Two flippers on a tracked robot must turn as one. The part wanted links their half shafts and takes the drive from a gearbox that stands off centre between them.

Measured from the hull's middle plane, each half shaft has a hexagon socket, 12.14 mm across flats, from 72 to 90 mm out. An M4 set screw in each presses on a flat at 78 mm. The gearbox's hollow shaft has the same hexagon from 14 to 42 mm on the right side; beyond it, up to 69.5 mm, its bore is a plain 14.5 mm.

The gearbox slips at 54 N m, and one flipper alone may take all of that. The part goes in endwise through a 39 mm hole in the hull's side, and must leave a little end play. It runs inside the sealed hull. Fifty a year.

The sockets ask for a 12 mm hexagon, and bright bar comes in that size. So the part is a length of bar sawn off and blackened, with nothing turned or milled.

The full 54 N m can pass to one side. A 12 mm hexagon has a torsion modulus of about 325 mm³, so the stress is 166 MPa. That calls for steel with something in hand for shocks, hence 42CrMo4. Over the longest free stretch, 86 mm, the bar winds up by about 1.4 degrees, which a flipper can live with.

It is 176 mm long: 16 mm engages in each half shaft, and 2 mm stays free at either end. The 0.14 mm of play in the sockets lets it settle between shafts that aren't quite in line. The flats give the set screws their seat without any spotting.

The part in CadQuery (millimetres):

```python
"""Cross shaft."""

import math
import cadquery as cq

SHAFT_END = 72
HEX_AF = 12
HEX_SOCKET = 18

half = SHAFT_END + HEX_SOCKET - 2
shaft = (
    cq.Workplane("XY")
    .polygon(6, HEX_AF / math.cos(math.radians(30)))
    .extrude(half, both=True)
)

result = shaft
```
